A hydraulic cylinder closes each tine of a scrap grapple. Its rear eye rocks on this pin, through some 64° at every grip. All positions are measured from the middle of the eye.

- Eye: two hardened bushes of 30 mm bore, each bearing from 8 to 35 mm out.
- Supports: bores of 30.2 mm, from 39 to 73 mm on one side and from 39 to 101 mm on the other.
- A cross bolt, M8, passes through the longer support at 89 mm and must hold the pin against turning and sliding.
- Load: 78 kN from the cylinder, shared by both bushes.
- Grease reaches the bushes, but dust and grit are everywhere.
- A depot must be able to drive it out and fit a new one with hand tools.
- Needed: 600 a year.

Bending governs. Each bush passes on 39 kN at 21.5 mm from the middle. If each support carries over one pin diameter, its middle is at 54 mm, so the moment is 39 kN x 32.5 mm = 1.27 kNm. A 29.9 mm pin has a section modulus of 2,620 mm³ and sees 483 MPa. That calls for 42CrMo4, with a yield near 750 MPa; S355 would bend.

The pin is a plain bar, turned, induction-hardened against grit in the bushes, and ground between the centres that stay in its ends. Plain means that it can leave toward either side.

It is 208 mm long and stands 17 mm out of both supports, so there is an end to strike and one to grip. The 8.5 mm cross hole at 89 mm lies outside the bending zone. Chamfers 2 mm long lead the pin through four bores in a row.

CAD program (CadQuery, mm):

```python
"""Base pin."""

from math import radians, tan
import cadquery as cq

PIN_PLAY = 0.1
EYE_PIN_D = 30
CENTRE_D = 6  # turning centres in the pins' ends
M8_HOLE = 8.5
HINGE_BOSS_D = 65
BASE_BOLT_Y = 89
BASE_PIN_ENDS = (-90, 118)


def lathe_section(*points):
    """Half section (diameter, z) of a round piece."""
    return cq.Workplane("XZ").polyline([(d / 2, z) for d, z in points]).close()


def cross_hole(z, d, reach=HINGE_BOSS_D):
    return cq.Workplane("XZ").center(0, z).circle(d / 2).extrude(reach, both=True)


BASE_PIN_SIZES = (EYE_PIN_D - PIN_PLAY, *BASE_PIN_ENDS, BASE_BOLT_Y, M8_HOLE)
PIN_LEAD, CENTRE_DEPTH = 2, CENTRE_D / 2 / tan(radians(30))


def pin(d, start, end, hole_z, hole_d):
    return (
        lathe_section(
            (0, start + CENTRE_DEPTH),
            (CENTRE_D, start),
            (d - 2 * PIN_LEAD, start),
            (d, start + PIN_LEAD),
            (d, end - PIN_LEAD),
            (d - 2 * PIN_LEAD, end),
            (CENTRE_D, end),
            (0, end - CENTRE_DEPTH),
        )
        .revolve(360, (0, 0), (0, 1))
        .cut(cross_hole(hole_z, hole_d))
    )


result = pin(*BASE_PIN_SIZES)
```
